To keep a kicker's wide head level, something must reach up through its front support and run in a groove along the underside of the 11 mm plunger. Measured down from the plunger's axis, the groove's floor is at 2.7 mm and it is 3.1 mm wide, the coil former round the plunger has a 3.1 mm hole between 5.6 and 7.15 mm, and the aluminium support fills the space from there to 16.8 mm, where another coil's former lies against it, so nothing may stand out. The plunger slides 27 mm at up to 8 m/s, 10 N under the end of the head twists it with 240 N mm, and the part must come out from below with a hand tool so that the plunger can be drawn; eight a year.

It is a screw with a plain tip, turned from free-cutting steel and slotted across the head. A standard set screw would run its thread in the groove and would have no stop for its depth.

Here the head sets the depth. It is 5.5 mm across and 2.3 mm high, and seats in a 2.5 mm deep counterbore, 0.2 mm below the support's face. From there the screw is 11.3 mm long, so the tip ends 0.3 mm short of the groove's floor.

The M4 thread stays inside the support. Above it the tip is 3 mm across, 0.05 mm a side in the groove. The twist acts on it about 4.25 mm from the plunger's axis, so it carries 240 / 4.25 = 56 N. That is 3.25 mm beyond the last thread, so it bends the tip with about 70 MPa.

A 1.5 mm relief under the head lets the head seat fully.

The model, in build123d:

```python
"""Key screw. Its plain tip runs in the plunger's keyway, at the depth that the head sets; unscrewed, it frees plunger and coil. Origin: under the head, 14.3 mm below the plunger's axis; drawn upside down, with the tip toward -z."""

from build123d import *

LEAD_IN = 0.3
KICK_Z = 27
PLUNGER_D = 11
KEY_D = 3
KEY_DEPTH = 2.8
KEY_PLAY = 0.3
KEY_THREAD, KEY_THREAD_L, KEY_RELIEF = 4, 6.8, 1.5
KEY_HEAD, KEY_SEAT, KEY_SLOT = (5.5, 2.3), (5.8, 2.5), (1.2, 1.1)  # each across and deep
CHIP_Z = 7.75
CHIP_T = 3.2
CHIP_W = 22
CHIP_PLAY = 0.15
CHIP_WALL = 0.7
CHIP_SIDE = 1
CHIP_SLOT = (CHIP_W + 2 * CHIP_PLAY, CHIP_T + 2 * CHIP_PLAY)
CHIP_TUBE = (CHIP_SLOT[0] + 2 * CHIP_SIDE, CHIP_SLOT[1] + 2 * CHIP_WALL)
TUNNEL_Z = CHIP_Z + CHIP_TUBE[1] / 2
KEY_Z = TUNNEL_Z + KEY_SEAT[1]
KEY_L = KICK_Z - PLUNGER_D / 2 + KEY_DEPTH - KEY_PLAY - KEY_Z
DOWN = (Align.CENTER, Align.CENTER, Align.MAX)


def outline(corners, arcs=None):
    """A face through corners (x, y) or (x, y, fillet); arcs gives the radius of the side that starts at a corner."""
    with BuildSketch() as sketch:
        with BuildLine():
            for k, (a, b) in enumerate(zip(corners, corners[1:] + corners[:1])):
                RadiusArc(a[:2], b[:2], arcs[k]) if arcs and k in arcs else Line(a[:2], b[:2])
        make_face()
        for x, y, radius in (c for c in corners if len(c) == 3):
            fillet(sketch.vertices().sort_by_distance((x, y, 0))[0], radius)
    face = sketch.face()
    return face if face.normal_at().Z > 0 else -face


def turned(profile, arcs=None):
    """The half section of a turned piece, from (diameter, z) corners."""
    return Plane.XZ * outline([(d / 2, z) for d, z in profile], arcs)


def key_profile():
    """From the tip to the head's underside."""
    c = (KEY_THREAD - KEY_D) / 2
    return [(KEY_D - 2 * LEAD_IN, -KEY_L), (KEY_D, LEAD_IN - KEY_L), (KEY_D, -KEY_THREAD_L), (KEY_THREAD, c - KEY_THREAD_L), (KEY_THREAD, -KEY_RELIEF),
            (KEY_D, -KEY_RELIEF), (KEY_D, 0)]


section = turned([(0, -KEY_L), *key_profile(), (KEY_HEAD[0], 0), KEY_HEAD, (0, KEY_HEAD[1])])
with BuildPart() as screw:
    revolve(section, Axis.Z)
    with Locations((0, 0, KEY_HEAD[1])):
        Box(KEY_SEAT[0], *KEY_SLOT, align=DOWN, mode=Mode.SUBTRACT)

result = screw.part
```
